The handlebar of a child's tricycle turns on an upright 26 mm stem under the frame's beam. We need the piece that carries the stem's bending into the beam.

The datum is the point where the stem's axis meets the beam's underside, on the beam's centreline. The beam is a 35 mm square tube with 2.3 mm walls, and its underside falls 13° towards the rear. The stem reaches the underside and is cut to that slope. Both are weldable S355. Below, a 41 mm cup turns about the stem; its flat top is 12.6 mm under the datum and must stay free.

A child's weight on one handle puts 58 N·m into the stem, in any direction. The tricycle lives outdoors. We build 10,000 a year, with one of these in each.

The beam's 2.3 mm bottom wall would flex under the stem, so the moment has to reach the side walls. Taken across the beam, it is a pair of forces of 58,000 / 32.7 = 1.8 kN, one at each wall.

I use a flat S355 plate, 46 × 56 × 5 mm, stamped, tumbled, welded and powder coated with the frame. It is 5.5 mm wider than the beam on each side, which leaves a ledge for a fillet weld along both walls.

Thickness is limited by the turning cup. Over its rear rim there are 12.6 − 20.5 × tan 13° = 7.9 mm. The sloping plate takes 5.1 mm of that and leaves 2.8 mm.

The hole locates the stem for welding. An upright 26 mm bar passing through a plate tilted 13° needs 27.8 mm lengthwise, so the hole is 26.4 mm wide and 28.2 mm long with 13 mm corner radii. The outer corners are rounded to 5 mm.

CAD program (FreeCAD, mm):

```python
"""Stem plate, drawn flat: x across the beam, y along it to the rear, the face at z = 5 against its underside. The brief's datum is at (0, -0.6, 5), so that the stem's axis crosses the hole's middle at half the thickness."""

import FreeCAD as App
import Part
from FreeCAD import Vector

FIT = 0.4  # play of pieces that are put together for welding
STEM_D = 26
STEM_PLATE = (46, 56, 5)  # leads the handlebar's pull into the beam's side walls


def rounded_block(width, length, height, radius):
    block = Part.makeBox(width, length, height, Vector(-width / 2, -length / 2, 0))
    uprights = [e for e in block.Edges if abs(e.tangentAt(e.FirstParameter).z) > 0.9]
    return block.makeFillet(radius, uprights)


outline = rounded_block(*STEM_PLATE, 5)
opening = rounded_block(STEM_D + FIT, STEM_D + 2.2, STEM_PLATE[2], STEM_D / 2)  # locates the stem

result = outline.cut(opening)
Part.show(result)
```
